Nine M8 screws hold a robot's upper arm to the output of its elbow reducer. The arm is cast aluminium, which the screw heads would crush. Design what goes between.
- Screws: nine on a 66 mm circle, equally spaced, heads 13 mm across, each tightened to 24 kN.
- Arm wall: 18 mm thick; its inner face is milled to suit this part.
- Pressure on the aluminium: 80 MPa at most.
- A grease port, M10 × 1, lies on the axis and must stay open to a hexagon key.
- The part goes in through a 124 mm hand hole.
- Joint torque peaks at 612 N m and reverses.
- One per robot, 400 robots a year.

A bare head would press on about 69 mm² round its 9 mm hole: 24,000 / 69 = 350 MPa, far over the limit. One ring under all nine heads shares the load and is easier to place through a hand hole than nine washers.

It is 86 mm outside and 46 inside, so its band reaches 10 mm to each side of the screw circle. Less the nine holes, that leaves 3,570 mm², and 9 × 24,000 / 3,570 = 60 MPa. The thickness is 6.35 mm, to carry the load from the heads out to the edges. The open middle keeps the grease port in reach.

The shape is flat with plain holes, so a laser cuts it complete from mild steel plate. Zinc plating keeps rust off.

CAD program (build123d, mm):

```python
"""J3 clamp ring."""

import math
from collections import namedtuple
from build123d import *

CENTRE = [(0, 0)]
UP, DOWN, FAR, NEAR, REAR, FRONT = (Vector(v) for v in ((0, 0, 1), (0, 0, -1), (0, 1, 0), (0, -1, 0), (1, 0, 0), (-1, 0, 0)))
PLATE = 6.35
Metric = namedtuple("Metric", "pitch core clear head key sink")
METRIC = {3: Metric(0.5, 2.5, 3.4, 5.5, 2.5, 6.5), 4: Metric(0.7, 3.3, 4.5, 7, 3, 8), 5: Metric(0.8, 4.2, 5.5, 8.5, 4, 10),
          6: Metric(1, 5, 6.6, 10, 5, 11), 8: Metric(1.25, 6.8, 9, 13, 6, 15), 10: Metric(1.5, 8.5, 11, 16, 8, 18)}
BoltCircle = namedtuple("BoltCircle", "pcd count size start", defaults=(0,))
Cycloid = namedtuple("Cycloid", "od flange bolts pilot back nose out_d out out_bolts motor_gap")
RV25 = Cycloid(od=133, flange=18, bolts=BoltCircle(122, 16, 6, 11.25), pilot=105, back=20, nose=34, out_d=88, out=42, out_bolts=BoltCircle(66, 9, 8), motor_gap=85)


def facing(at, out):
    """A plane at a point; its x is the piece's x, or its y where the plane looks along x."""
    across = FAR if out.X else REAR
    return Plane(at, x_dir=across - out * across.dot(out), z_dir=out)


def polar(radius, angle):
    return radius * math.cos(math.radians(angle)), radius * math.sin(math.radians(angle))


def ring(bolts, at=(0, 0, 0), out=UP):
    """The points of a bolt circle; it is laid out alike from both sides of a flange."""
    plane = facing(at, Vector(abs(out.X), abs(out.Y), abs(out.Z)))
    return [plane.from_local_coords(polar(bolts.pcd / 2, bolts.start + 360 * k / bolts.count)) for k in range(bolts.count)]


def disc(radius, at=(0, 0), flats=None):
    with BuildSketch() as sketch:
        with Locations(at):
            Circle(radius)
            if flats:
                Rectangle(3 * radius, 2 * flats, mode=Mode.INTERSECT)
    return sketch.sketch


def pierced(plan, *holes):
    """A plan less round holes, given as (diameter, points)."""
    with BuildSketch() as blank:
        add(plan)
        for d, points in holes:
            with Locations(*[tuple(point)[:2] for point in points]):
                Circle(d / 2, mode=Mode.SUBTRACT)
    return blank.sketch


def clamp_ring_sizes(reducer):
    """Bore and outside of the steel ring under a carrier's screws in an aluminium link."""
    bolts = reducer.out_bolts
    return bolts.pcd - bolts.size - 12, bolts.pcd + bolts.size + 12


def clamp_ring_blank(reducer):
    """It spreads the load of the screw heads, to 60 MPa on the aluminium."""
    bore, outside = clamp_ring_sizes(reducer)
    return pierced(disc(outside / 2), (bore, CENTRE), (METRIC[reducer.out_bolts.size].clear, ring(reducer.out_bolts)))


with BuildPart() as plate:
    extrude(clamp_ring_blank(RV25), PLATE)

result = plate.part
```
